Each tail boom of a small airplane is held at two places between a seat on the wing and a removable cap below. Design the cap. The datum is the boom's axis, z up, in mm.

- Boom: thin carbon tube, 8 across.
- Seat: flat face at z 0.4, 19.2 across the boom and 7 along it, bedding the boom's upper half. It has two pilot holes for 2.2 x 9.5 tapping screws, 6.8 each side of the axis; their heads are 4.2 wide.
- The cap must grip the tube before it meets the seat.
- Load: 90 N away from the seat, when someone pulls up one boom's end with the nose held down.
- Room: nothing below z -6.5, and 7.4 along the boom.
- Staff take it off to change tails, outdoors, in any weather.
- 20,000 a year.

At 20,000 a year a small injection mould pays, and one shape fits every place. Glass-filled nylon PA6-GF30 is stiff enough to hold its grip on the tube.

The clamping face stops at z -0.4, so 0.8 mm stays open to the seat and the screws press on the boom, not on the seat. The bed has the boom's own radius of 4 mm, to spread the grip over a thin tube. Under it the wall is 1.6 mm, which brings the bottom to z -5.6, inside the room. Flanges 3 mm thick carry the screws in 2.4 mm holes, with 1.6 mm of wall on each side.

Taken as a straight beam between the screws, the wall under the boom sees 216 N mm / 2.9 mm³ = 74 MPa at 90 N. Moist PA6-GF30 stands about 110 MPa. The screws' own pull bends the same wall, though, and with the gap open nothing stops it: at a lever of 216 / 90 = 2.4 mm, 110 MPa comes at 110 x 2.9 / 2.4 = 133 N, or 66 N a screw. A hand driver easily passes that, so as drawn the cap can crack when it is tightened. The instructions for staff must limit each screw to a quarter turn after the cap bears on the tube. At the screw's pitch of 0.8 mm that draws the flanges up 0.2 mm, which at a moist modulus of 6 GPa takes about 45 N a screw and again 74 MPa. The 90 N then mostly unloads the seat and adds little to this. The sides taper by 1° from the clamping face, where the mould parts, and the core forms the bed.

The model, in CadQuery:

```python
"""Boom cap. It hangs under the boom's axis, and its two screws draw it onto the boom; the gap to the seat stays open"""

import math
import cadquery as cq

BOOM_D = 8
SEAT = (19.2, 7)
CLAMP_GAP = 0.8
CLAMP_SCREW = 2.2
CLAMP_X = 6.8
CAP_T = 3
CAP_WALL = 1.6


def tan(degrees):
    return math.tan(math.radians(degrees))


def rounded(width, height, radius):
    return cq.Sketch().rect(width, height).vertices().fillet(radius)


def clamp_seat(z0, widest):
    """The cap's outer block, which narrows by the draft away from its widest level."""
    at = lambda z: rounded(*(size - 2 * abs(z - widest) * tan(1) for size in SEAT), 2).moved(cq.Location((0, 0, z)))
    return cq.Workplane("XY").placeSketch(at(z0), at(widest)).loft(ruled=True)


top = -CLAMP_GAP / 2
cap = (
    cq.Workplane("XZ")
    .circle(BOOM_D / 2 + CAP_WALL)
    .extrude(SEAT[1], both=True)
    .union(
        cq.Workplane("XZ")
        .center(0, top - CAP_T / 2)
        .rect(SEAT[0] + 1, CAP_T)
        .extrude(SEAT[1], both=True)
    )
    .cut(cq.Workplane("XZ").circle(BOOM_D / 2).extrude(SEAT[1], both=True))
    .intersect(clamp_seat(-BOOM_D, top))
    .cut(
        cq.Workplane("XY")
        .pushPoints([(-CLAMP_X, 0), (CLAMP_X, 0)])
        .circle(CLAMP_SCREW / 2 + 0.1)
        .extrude(-BOOM_D)
    )
)

result = cap
```
